Design a lift-out panel for the middle of a press table; two lie one behind the other. Each rests on two ledges 15 mm wide, whose tops are the datum height. The bars behind the ledges are 820 mm apart, and each panel has 481 mm of length. A moving tray passes 40 mm above the ledges, so nothing may stick up that far. A safety switch under the panel's left side must see metal close above it: its face is 31 mm over the ledges. People lean on the panel with up to 400 N. Sheets and scraps slide across it, and it is wiped down daily. One person lifts it out by hand; a hatch 380 mm long in front of the two panels comes off first, and leaves room to reach under the front one. 60 a year.

The panel is a pan of 2 mm stainless sheet, cut and folded, so it needs no paint that sheets would wear off. It measures 816 × 479 mm, which leaves 2 mm at each side and 2 mm between panels.

The two short sides fold down 36 mm and stand on the ledges. The top is then 4 mm below the tray, and its underside is 3 mm above the switch.

The other two edges fold down 25 mm and act as beams across the 800 mm span. With 400 N in the middle they bear about 105 MPa at their lower edge. Someone leaning right on one edge doubles that to about 210 MPa, close to the sheet's yield; that is to be tested. The flat between them will dish under a hand, but away from the tray; how far is to be tested.

The corners are notched by 5 mm so that the four folds don't collide. There are no screws. With the hatch off, a hand under its front fold lifts the front panel out, and then the rear one in the same way.

The model, in CadQuery:

```python
"""Table leaf. Its top is at z = 0; the tops of the ledges, the brief's datum, are at z = -36."""

import cadquery as cq

BED_HALF = 335
TABLE_Y0 = -1690
TABLE_PLATE_T = 12
TABLE_Y1 = -BED_HALF - TABLE_PLATE_T
CENTRE_HALF = 410
LEAF_T = 2
LEAF_H = 36
LEAF_GAP = 2
HATCH_L = 380
LEAF_L = (TABLE_Y1 - TABLE_Y0 - HATCH_L) // 2


def channel(plane, half, h, reach):
    """A sheet with both edges folded down to depth h; its inside bend radius is LEAF_T."""
    t, r = LEAF_T, 2 * LEAF_T
    return (
        cq.Workplane(plane)
        .moveTo(-half, -h)
        .lineTo(-half, -r)
        .tangentArcPoint((r - half, 0), relative=False)
        .lineTo(half - r, 0)
        .tangentArcPoint((half, -r), relative=False)
        .lineTo(half, -h)
        .lineTo(half - t, -h)
        .lineTo(half - t, -r)
        .tangentArcPoint((half - r, -t), relative=False)
        .lineTo(r - half, -t)
        .tangentArcPoint((t - half, -r), relative=False)
        .lineTo(t - half, -h)
        .close()
        .extrude(reach, both=True)
    )


def pan(length, front_h):
    """A stainless panel whose four edges are folded down; its sides stand on the ledges."""
    w, l, relief = CENTRE_HALF - LEAF_GAP, (length - LEAF_GAP) / 2, 2 * LEAF_T + 1
    sides = channel("XZ", w, LEAF_H, l - relief)
    ends = channel("YZ", l, front_h, w - relief)
    return sides.union(ends)


result = pan(LEAF_L, 25)
```
